Food lies directly on this part, the bars of one half of a gas grill's grate. Datum: the firebox's middle.

- It is welded on top of a flat frame of 6 mm stainless rod. The frame's centre line runs 4 out from the middle, 184 ahead, 240 behind, and round an end of radius 240 centred 120 out.
- The firebox wall at the bars' level is 254 behind, and 199 ahead as far as 120 out. From there the front bows forward, to 219 ahead at 249 out, where it meets a round end of radius 254 centred 120 out.
- The other half mirrors this one, and the gaps should carry on evenly across the joint.
- Gaps of no more than 15, so that sausages stay up.
- A 10 kg pan, 200 across, may stand anywhere.
- 300 °C, fat, wire brushes. 5,000 a year.

Twenty separate bars would mean twenty pieces to load in the welding jig and forty cut ends to snag a brush. One long rod bent to and fro leaves two ends. It is 6 mm stainless 304, bent from coil and resistance welded where it crosses the frame.

The bars lie 18 mm apart, so the gaps are 12 mm. The first is 9 mm from the middle, and the mirrored half therefore keeps the same pitch across the joint.

Each turn has a 9 mm radius and lies just outside the frame's line, so both ends of every bar are carried. The turns reach 252 mm behind, 196 ahead in the middle and 212 ahead near the front corner, 2 to 4 mm off the walls all round. Towards that corner the wall bows forward. On a frame with a straight front, 184 mm ahead, the turn 252 mm out would stop 21 mm short of the wall, and beside that turn would be a hole about 26 mm across, where 15 is allowed. A sausage could drop through. The frame's designer is therefore asked to bow its front out with the wall, at a radius of 450 mm, from 184 mm ahead at 120 out to 203 at 248 out, and the turns here follow that line. That leaves less than 15 mm between frame and wall. The rod must not be made before the frame is changed: over a straight front, even these turns leave a hole about 17 mm across beside the one 252 mm out.

A 200 mm pan rests on 11 bars. Each takes 9 N over a span of 424 mm at most: 9 × 424 / 4 / 21 mm³ = 45 MPa.

The part in OpenSCAD (millimetres):

```openscad
// Grate rod.

$fn = 96;

STRAIGHT = 240;
ROD = 6;
GRATE_R = 240;
GRATE_FRONT = 184;
GRATE_BOW_R = 450;  // past the straight middle, the frame's front bows out with the wall
GRATE_PITCH = 18;
GRATE_BARS = 20;

r = GRATE_PITCH / 2;
d = ROD;
end_x = GRATE_BARS * GRATE_PITCH - r;
turn_steps = $fn / 2;
rod_sides = $fn / 2;

function frame_y(x, s) =
    let (
        out = max(x - STRAIGHT / 2, 0),
        front = GRATE_FRONT + GRATE_BOW_R - sqrt(pow(GRATE_BOW_R, 2) - pow(out, 2))
    )
    max(s * sqrt(pow(GRATE_R, 2) - pow(out, 2)), -front);

// One rod runs to and fro; each turn lies on the frame.
// Each station is [centre, unit vector to the left of the path].
function grate_rod_path() = [
    [[r, -GRATE_FRONT - ROD], [-1, 0]],
    for (i = [1 : GRATE_BARS - 1])
        let (
            x = i * GRATE_PITCH,
            s = i % 2 == 1 ? 1 : -1,
            y = round(frame_y(x, s))
        )
        for (k = [0 : turn_steps])
            let (
                a = 180 - s * 180 * k / turn_steps,
                u = [cos(a), sin(a)]
            )
            [[x, y] + r * u, s * u],
    [[end_x, round(frame_y(end_x, -1)) - 2 * ROD], [1, 0]]
];

// Round rod along a flat path
module sweep_rod(path, d) {
    n = rod_sides;
    last = len(path) - 1;

    points = [
        for (p = path, j = [0 : n - 1])
            let (
                a = 360 * j / n,
                c = p[0] + d / 2 * cos(a) * p[1]
            )
            [c[0], c[1], d / 2 * sin(a)]
    ];

    faces = [
        [for (j = [0 : n - 1]) j],
        for (i = [0 : last - 1], j = [0 : n - 1])
            let (k = (j + 1) % n)
            [i * n + j, (i + 1) * n + j, (i + 1) * n + k, i * n + k],
        [for (j = [n - 1 : -1 : 0]) last * n + j]
    ];

    polyhedron(points = points, faces = faces, convexity = 10);
}

sweep_rod(grate_rod_path(), d);
```
